Pilots push a 30 g flight pack crosswise under the frame of a small quadcopter, and this part has to keep it there. Packs are 58 long and 18 x 12 in section; some are 17 x 11.5.

Measure from the middle of the four motors, at the frame's flat underside, in mm, nose to -x. The pack's long side lies along y, and it bears upward on two rails, 1.2 deep, at y = ±13.4. You get four M2 screws with 6 mm heads, at (±13.8, ±9.3). Around each, the frame has a collar of 3.4 diameter that stands 1.1 down. From each end of the rails a keel, also 1.2 deep, runs out under an arm at 50° to the x axis; its edge toward the screw starts at (±10.1, ±10.2) and must be cleared.

A set-up socket, 3.2 x 8.9, opens downward at (-14.4, 0), with its mouth 1.9 below the underside, and must stay free. A landing at twenty times the weight pulls the pack down with 5.9 N. With no pack in, the craft stands on this part. Packs are changed every few minutes, without tools. 10,000 a year.

No buckle is needed if the strap itself stretches, so it is an open U in TPU. Inside it is 17.7 mm wide and 11.6 mm deep. An 18 x 12 pack under 1.2 mm rails needs 13.2 mm of depth, so the loop stretches from 40.9 to 44.4 mm, about 9 %. The smaller pack still pushes the floor down by 1.1 mm. Both mouths flare, to lead the pack in.

The walls are 1.2 mm thick. The floor is 9 mm wide with a window in it, which leaves two bands of 2.2 mm. The flare thins them from 1.2 to 0.6 mm at the rim, which leaves each about 2.2 mm² of section. At 5.9 N, shared by the two walls, they see about 0.7 MPa on top of the stretch.

Each wall spreads toward its two screws. The flanges are 1.2 mm thick round 1.1 mm collars, so the screw heads tighten on the collars and pinch the TPU by only 0.1 mm. Between the ears the front flange is cut back to x = -11.8, clear of the socket. The ears' slanted edges pass the keels by less than 0.1 mm, which the scatter of moulded TPU can use up. The first corner in STRAP_FLANGE must move from (8.5, 8.6) to (8.5, 8.3): that leaves 0.2 mm, and the ears still reach 3.0 mm from the screws' axes, as far as the heads.

It is injection moulded without slides; the core forms the pack's room.

CAD program (build123d, mm):

```python
"""Battery strap."""

import math
from build123d import *

DRAFT = 1  # degrees, on moulded walls
SHUT_OFF = 3  # degrees, on the edges of openings where the mould's halves close on each other
SIDES = (-1, 1)  # left, right
PACK_W, PACK_H, STRAP_T, STRAP_W, STRAP_BAND, STRAP_R = 17.7, 11.6, 1.2, 9, 2.2, 2.4
STRAP_FLARE = [(3, 0, 0, 0), (STRAP_W / 2, 0.1, 0.45, 0.6), (10, 1, 1.1, 0.6)]  # lead-in at both mouths; y, and how far the outside, the inside and the floor open
STRAP_SCREW_X = 13.8
STRAP_SCREW_Y = 9.3
STRAP_GUSSET = 6
STRAP_COLLAR_D = 3.4
STRAP_SCREWS = [(a * STRAP_SCREW_X, b * STRAP_SCREW_Y) for a in SIDES for b in SIDES]
STRAP_FLANGE = [(8.5, 8.6), (13.4, 13.2, 2.6), (16.9, 11, 2), (16.9, 6.2, 2.6), (11.8, 5.4, 0.8)]
STAND = PACK_H + STRAP_T


def outline(points):
    """A face through (x, y) or (x, y, corner radius)."""
    if sum(a[0] * b[1] - a[1] * b[0] for a, b in zip(points, [*points[1:], points[0]])) < 0:
        points = points[::-1]
    corners, edges, ends = [Vector(*p[:2]) for p in points], [], []
    for k, p in enumerate(points):
        here = corners[k]
        if len(p) < 3 or not p[2]:
            ends.append((here, here, None))
            continue
        a, b = (corners[k - 1] - here).normalized(), (corners[(k + 1) % len(points)] - here).normalized()
        half = math.acos(a.dot(b)) / 2
        ends.append((here + a * (p[2] / math.tan(half)), here + b * (p[2] / math.tan(half)), here + (a + b).normalized() * (p[2] / math.sin(half) - p[2])))
    for (start, end, middle), following in zip(ends, ends[1:] + ends[:1]):
        if middle is not None:
            edges.append(Edge.make_three_point_arc(start, middle, end))
        edges.append(Edge.make_line(end, following[0]))
    return Face(Wire(edges))


def both_sides(half):
    """A plan outline from its right half."""
    return [*half, *[(p[0], -p[1], *p[2:]) for p in reversed(half) if p[1]]]


def both_flanks(half):
    """A cross-section (y, z) from its right half."""
    return [*half, *[(-p[0], *p[1:]) for p in reversed(half)]]


def side_view(points, y=0):
    return Plane.XZ.offset(-y) * outline(points)


def section(points, x):
    return Plane.YZ.offset(x) * outline(points)


def lean(height, angle=DRAFT):
    return height * math.tan(math.radians(angle))


def strap_body(rows):
    """A trough across the craft through rows of y, half width, depth, corner radius and top; it opens upward by the draft."""
    rows = [*((-y, *rest) for y, *rest in reversed(rows)), *rows]
    return Solid.make_loft([side_view(both_flanks([(half, -deep, radius), (half + lean(deep + top), top)]), y).outer_wire() for y, half, deep, radius, top in rows], ruled=True)


def strap_tunnel(by=0):
    """The pack's room, flared at both mouths; `by` grows it."""
    rows = [(y, PACK_W / 2 + wider + by, PACK_H + lower + by, STRAP_R - STRAP_T, 1) for y, _, wider, lower in STRAP_FLARE]
    return strap_body([*rows, (rows[-1][0] + 4, *rows[-1][1:])])


def strap_width():
    """The strap's edge seen from the front: each wall spreads out toward its two screws."""
    return [(STRAP_W / 2 - lean(1, SHUT_OFF), -STAND - 1), (STRAP_W / 2 + lean(STAND - STRAP_GUSSET, SHUT_OFF), -STRAP_GUSSET), (STRAP_SCREW_Y - 1, 0)]


with BuildPart() as strap:
    add(strap_body([(y, PACK_W / 2 + STRAP_T + wider, STAND, STRAP_R, -STRAP_T / 2) for y, wider, *_ in STRAP_FLARE]))
    extrude(section(both_flanks(strap_width()), 0), PACK_W, both=True, mode=Mode.INTERSECT)
    for end in SIDES:
        extrude(outline(both_sides([(end * x, *rest) for x, *rest in STRAP_FLANGE])), -STRAP_T)
    add(strap_tunnel(), mode=Mode.SUBTRACT)
    with BuildSketch(Plane.XY.offset(-PACK_H / 2)):
        RectangleRounded(PACK_W - 2 * STRAP_R, STRAP_W - 2 * STRAP_BAND, 1.5)
    extrude(amount=-STAND, mode=Mode.SUBTRACT)
    with Locations(*STRAP_SCREWS):
        Cylinder(STRAP_COLLAR_D / 2 + 0.05, 4 * STRAP_T, mode=Mode.SUBTRACT)

result = strap.part
```
